Design the fixed core of a very small outrunner motor that hangs under an aircraft's plate. Depths are measured down from the plate's underside.

- Plate: three M1.4 screws on a 6.6 mm circle, reaching 1.4 mm into this part.
- Bearings: two, 4 mm outside, 1.2 mm wide. Their outer end faces lie at depths 0 and 5.6 mm. The 1.5 mm shaft runs through; its collar lies under the lower bearing, and a washer, held by a clip on the shaft, lies over the upper one.
- Stator: a bonded stack of steel sheets from depth 3.2 to 5.3 mm, bore 5.04 mm with a flat 2.37 mm from the axis. The flat must set its angle.
- Coils and their linking wire begin at radius 3.15 mm and rise to depth 2.5 mm.
- Loads: 1.3 N upward through the lower bearing, 7 mN m of torque from the stator.
- Heat: the coils may bring it to 100 °C.
- Quantity: 80,000 a year.

Two bearings must share one axis and the stator must stay round to it, so this is a turned part. Aluminium 6061-T6 keeps it light and conducts heat toward the mount; anodising protects it.

- The tube is 5.0 mm outside, leaving a 0.02 mm glue line. A milled flat 2.35 mm from the axis sets the stack's angle and leaves 0.35 mm of wall over the lower bearing.
- Bearing seats are 3.99 mm for a press fit. The 3.2 mm bore between them forms a shoulder for each outer ring, and the lower shoulder carries the thrust.
- A step to 5.8 mm at depth 3.2 mm locates the stack and stays inside the coils.
- The foot is 1.6 mm thick, 0.9 mm clear of the coils. Its three lobes carry the screws.
- Screw holes run 2.3 mm deep, past the foot into the hub's side, so that no screw bottoms. They leave 0.6 mm to the upper bearing seat.

The part in build123d (millimetres):

```python
"""Motor base."""

from math import cos, radians, sin
from build123d import *

MOTOR_PCD = 6.6  # three M1.4, the 11xx motor mount
BASE_T, BASE_HUB_D, LOBE_R = 1.6, 5.8, 1.5
TUBE_D, TUBE_BORE, TUBE_END = 5, 3.2, -5.6
TUBE_FLAT = 2.35  # from the axis; it lines up the laminations' teeth
BEARING_D, BEARING_W = 4, 1.2  # 681X, 1.5 x 4 x 1.2
BEARING_SEAT = BEARING_D - 0.01  # N7; each bearing is shut in between its shoulder and the shaft's collar or the washer
MOTOR_THREAD = 1.4
TAP_DEPTH = 2.3  # the holes run on into the hub's side, so that no screw bottoms
STACK_TOP = -3.2
LEAD_IN = 0.15


def polar(radius, angle):
    return radius * cos(radians(angle)), radius * sin(radians(angle))


def near(shapes, *places):
    """Of vertices, the nearest to each place."""
    return [shapes.sort_by_distance(place)[0] for place in places]


def inside_corners(sketch):
    """The sharp re-entrant corners of a flat outline."""
    face = sketch.face()
    probes = [Vector(*polar(0.05, a)) for a in range(5, 360, 15)]
    return [v for v in face.vertices() if sum(face.is_inside(Vector(v) + p) for p in probes) > len(probes) / 2 + 1]


def base_outline():
    """The three lobes of the motor's foot."""
    with BuildSketch() as foot:
        Circle(BASE_HUB_D / 2 + 0.2)
        with PolarLocations(MOTOR_PCD / 4, 3):
            SlotCenterToCenter(MOTOR_PCD / 2, 2 * LOBE_R)
        fillet(inside_corners(foot.sketch), 1.2)
    return foot.sketch


foot = base_outline()
with BuildPart() as base:
    extrude(foot, amount=-BASE_T)
    with BuildSketch(Plane.XZ) as tube:
        Polygon((0, 0), (0, TUBE_END), (TUBE_D / 2, TUBE_END), (TUBE_D / 2, STACK_TOP), (BASE_HUB_D / 2, STACK_TOP), (BASE_HUB_D / 2, 0), align=None)
        chamfer(near(tube.vertices(), (TUBE_D / 2, TUBE_END)), LEAD_IN)
    revolve(axis=Axis.Z)
    with BuildSketch(Plane.XZ):  # a bearing seat with a shoulder at each end
        seat, bore = BEARING_SEAT / 2, TUBE_BORE / 2
        Polygon((0, 0), (0, TUBE_END), (seat + 0.1, TUBE_END), (seat, TUBE_END + 0.1), (seat, TUBE_END + BEARING_W), (bore, TUBE_END + BEARING_W),
                (bore, -BEARING_W), (seat, -BEARING_W), (seat, -0.1), (seat + 0.1, 0), align=None)
    revolve(axis=Axis.Z, mode=Mode.SUBTRACT)
    with Locations((TUBE_FLAT, 0, STACK_TOP)):
        Box(1, TUBE_D, STACK_TOP - TUBE_END, align=(Align.MIN, Align.CENTER, Align.MAX), mode=Mode.SUBTRACT)
    with PolarLocations(MOTOR_PCD / 2, 3):
        Hole(MOTOR_THREAD / 2, TAP_DEPTH)

result = base.part
```
